Closes the outer end of the right wing of a model aeroplane, seen from outside and knocked on grass now and then. Distances run outward from the wing's root.

Neighbours:
- Two skins, 0.45 mm thick, ending at 1,170 mm. Their outside is a NACA 3413 section of 186 mm chord, grown by 0.6 mm all round. Their inside stands 0.45 mm further in.
- A foam core that ends at 1,164 mm.
- An aileron behind 75% of the chord, ending at 1,169 mm and swinging 20° up and 12° down.

The wing must end at 1,184 mm. Air load on this piece stays under 2 N. It must locate itself while glue sets, and add little mass so far out. 200 a year.

The tip has to match a thin-skinned airfoil all round and plug into it. PA12 sintered from powder gives the curved cap and its spigot in one piece and takes knocks.

The cap starts flush with the skins and ends 14 mm further out at half the thickness, so its faces curve inward and the flat wall left at the end is only about 13 mm thick. At its joint it is about 25 mm thick.

A spigot 6 mm long fits between the skins with 0.35 mm for glue on each face. It ends at 72% of the chord, ahead of the aileron. Behind that the cap only covers the aileron's end, with 1 mm of gap.

Along the chord a plain spigot doesn't locate itself. The skins close in by only 0.22 mm per mm at its rear end, so the 0.7 mm of gap lets it slide about 3 mm aft. Forward it stops only after about 0.5 mm, where its front edges meet the skins, and by then the cap stands 0.5 mm ahead of them. The spigot therefore has ribs along the span, about 2 mm wide, on both faces close to its front and rear ends. At the joint they are 0.35 mm high in front, so that it stops flush, and 0.45 mm high at the rear, where the free edges of the thin skins give by 0.1 mm and grip it. At the spigot's inner end all are 0.1 mm lower. There the rear ones just touch, because the skins are glued to the core beside them and hardly give, and the front ones enter more easily past the swept leading edge. Between the ribs the glue keeps its 0.35 mm. The cap is pushed in and forward to its stop, and the ribs hold it there while the glue sets.

To save mass, the spigot has walls of about 1.8 mm and the hollow runs on 8.4 mm into the cap, leaving 5.6 mm solid at the end. The hollow opens toward the wing, so loose powder falls out.

The part in CadQuery (millimetres):

```python
"""Right wing tip."""

import math
import cadquery as cq

PLAY = 0.2
SPAN = 2600
ROOT_X = 116
PANEL = SPAN / 2 - ROOT_X
ROOT_CHORD, TIP_CHORD, SWEEP = 260, 185, 40
CAMBER, CAMBER_AT, THICKNESS = 0.03, 0.4, 0.13  # NACA 3413
SKIN, SKIN_GLUE = 0.45, 0.15
OUTSIDE = SKIN_GLUE + SKIN
TIP_CAP, TIP_SPIGOT, TIP_GRIP = 14, 6, 0.1  # the rear ribs spread the skins by TIP_GRIP on each face
TIP_X = PANEL - TIP_CAP


def half_thickness(u):
    """NACA four-digit thickness at chord fraction u, for a section as thick as it is long."""
    return 5 * (0.2969 * math.sqrt(u) - 0.126 * u - 0.3516 * u ** 2 + 0.2843 * u ** 3 - 0.1036 * u ** 4)


def wing_chord(x):
    return ROOT_CHORD + (TIP_CHORD - ROOT_CHORD) * x / PANEL


def wing_point(x, u, side, out=0.0):
    """A point, in the section plane at x, of the core's upper (1) or lower (-1) face or its camber line (0), moved out square to the face."""
    def on(u):
        camber = CAMBER * (1 - ((u - CAMBER_AT) / (CAMBER_AT if u < CAMBER_AT else 1 - CAMBER_AT)) ** 2)
        return cq.Vector(SWEEP * x / PANEL + u * wing_chord(x), (camber + side * THICKNESS * half_thickness(u)) * wing_chord(x))
    way = (on(u + 1e-6) - on(u)).normalized()
    return on(u) + (cq.Vector(-way.y, way.x) * side if u else cq.Vector(-1, 0)) * out


def face_points(point, x, side, u0=0.0, u1=1.0, out=0.0, count=16):
    """Points along one face of an airfoil, closer together toward the nose."""
    return [point(x, (math.sqrt(u0) + (math.sqrt(u1) - math.sqrt(u0)) * k / count) ** 2, side, out) for k in range(count + 1)]


def airfoil(point, x, u0=0.0, u1=1.0, out=0.0):
    """The outline of the section at x between two chord fractions."""
    upper = face_points(point, x, 1, u0, u1, out)
    lower = face_points(point, x, -1, u0, u1, out)[::-1]
    return (
        cq.Workplane("YZ", origin=(x, 0, 0))
        .spline(upper, parameters=list(range(len(upper))))
        .lineTo(lower[0].x, lower[0].y)
        .spline(lower, parameters=list(range(len(lower))))
        .close()
        .val()
    )


def spanwise(profile, xs):
    """A straight-tapered body through a profile at two span stations."""
    return cq.Workplane(obj=cq.Solid.makeLoft([profile(x) for x in xs], True))


def make_left_wing_tip():
    def slimmed(x, share):
        def point(x, u, side, out):
            middle = wing_point(x, u, 0)
            return middle + (wing_point(x, u, side) - middle) * share + wing_point(x, u, side, out) - wing_point(x, u, side)
        return airfoil(point, x, 0, 1, OUTSIDE)
    tip = cq.Workplane(obj=cq.Solid.makeLoft([slimmed(TIP_X, 1), slimmed(TIP_X + 0.6 * TIP_CAP, 0.9), slimmed(PANEL, 0.5)]))
    tip = tip.union(spanwise(lambda x: airfoil(wing_point, x, 0.01, 0.72, -PLAY), (TIP_X - TIP_SPIGOT, TIP_X + 1)))
    for u, grip in ((0.015, 0), (0.705, TIP_GRIP)):  # ribs that rise toward the joint: the front ones stop the tip flush, the rear ones grip the skins
        tip = tip.union(spanwise(lambda x: airfoil(wing_point, x, u, u + 0.01, SKIN_GLUE + grip + TIP_GRIP * (x - TIP_X) / TIP_SPIGOT), (TIP_X - TIP_SPIGOT, TIP_X + 1)))
    return tip.cut(spanwise(lambda x: airfoil(wing_point, x, 0.03, 0.7, -2), (TIP_X - TIP_SPIGOT - 1, TIP_X + 0.6 * TIP_CAP)))


part = make_left_wing_tip()

result = part.mirror("YZ")
```
